The arm of a pipetting robot consists of two aluminium side plates fixed to a carriage at the rear. This part closes the arm at the front. It is fitted last, after the channels have been slid on, and must come off for service and return to the same place.

Datum: the middle between the side plates, at half their height.
- Side plates: 20 mm thick, 140 mm high, 590 mm long, centres at x = ±109. In each front end: M5 threads at heights -62, 0 and +62, and 6 mm dowels at -41 and +41, standing out 8 mm.
- Two rubber buffers with M4 studs, 8 mm long, at x = ±80, height 0, on the inner side. They stop the channels.
- The shut door is 29 mm ahead of the side plates' ends, screw heads included.

Each side with its channels weighs about 9 kg and is accelerated sideways at 5 m/s². One per machine, 150 a year, wiped with ethanol.

Sideways, a 20 mm thick side plate is the weak direction. As a free cantilever it would bend under 9 kg x 5 m/s² = 45 N by about 0.18 mm. A plate across both front ends keeps them nearly parallel and cuts this to about half.

I mill it from 12 mm aluminium plate, 242 x 160 mm. With 5 mm screw heads it takes 17 of the 29 mm to the door. It covers the side plates with 2 mm to spare at the sides and 10 mm above and below.

The dowels set the position; the six M5 screws, in 5.5 mm holes, only clamp. Each lower dowel has a round 6 mm hole. Each upper one has an upright slot, 6.03 mm wide, which holds the side plate square but forgives the distance between the dowels. The plate can therefore come off and go back without a new alignment.

The buffers screw into M4 threads through the plate.

The part in OpenSCAD (millimetres):

```openscad
// End plate.

$fn = 96;

BEAM_H = 160;
PIN_D = 6;
PIN_SLOT = 3;
ARM_T = 12;
CHEEK_X = 109;
CHEEK_T = 20;
BUFFER_X = 80;
CORNER_R = 6;
CHEEK_TAPS = [-62, 0, 62];
CHEEK_DOWELS = [-41, 41];
DOWEL_SLOT_W = PIN_D + 0.03;

module rounded_rectangle(size, r) {
    offset(r = r)
        square([size.x - 2 * r, size.y - 2 * r], center = true);
}

module slot(length, width) {
    hull()
        for (y = [-length / 2, length / 2])
            translate([0, y])
                circle(d = width);
}

module holes(xs, ys, d) {
    for (x = xs, y = ys)
        translate([x, y])
            circle(d = d);
}

linear_extrude(height = ARM_T)
    difference() {
        rounded_rectangle([2 * CHEEK_X + CHEEK_T + 4, BEAM_H], CORNER_R);

        // each cheek's upper dowel goes into a slot
        for (x = [-CHEEK_X, CHEEK_X])
            translate([x, CHEEK_DOWELS[1]])
                slot(PIN_SLOT, DOWEL_SLOT_W);

        holes([-CHEEK_X, CHEEK_X], CHEEK_TAPS, 5.5);
        holes([-CHEEK_X, CHEEK_X], [CHEEK_DOWELS[0]], PIN_D);
        holes([-BUFFER_X, BUFFER_X], [0], 4);
    }
```
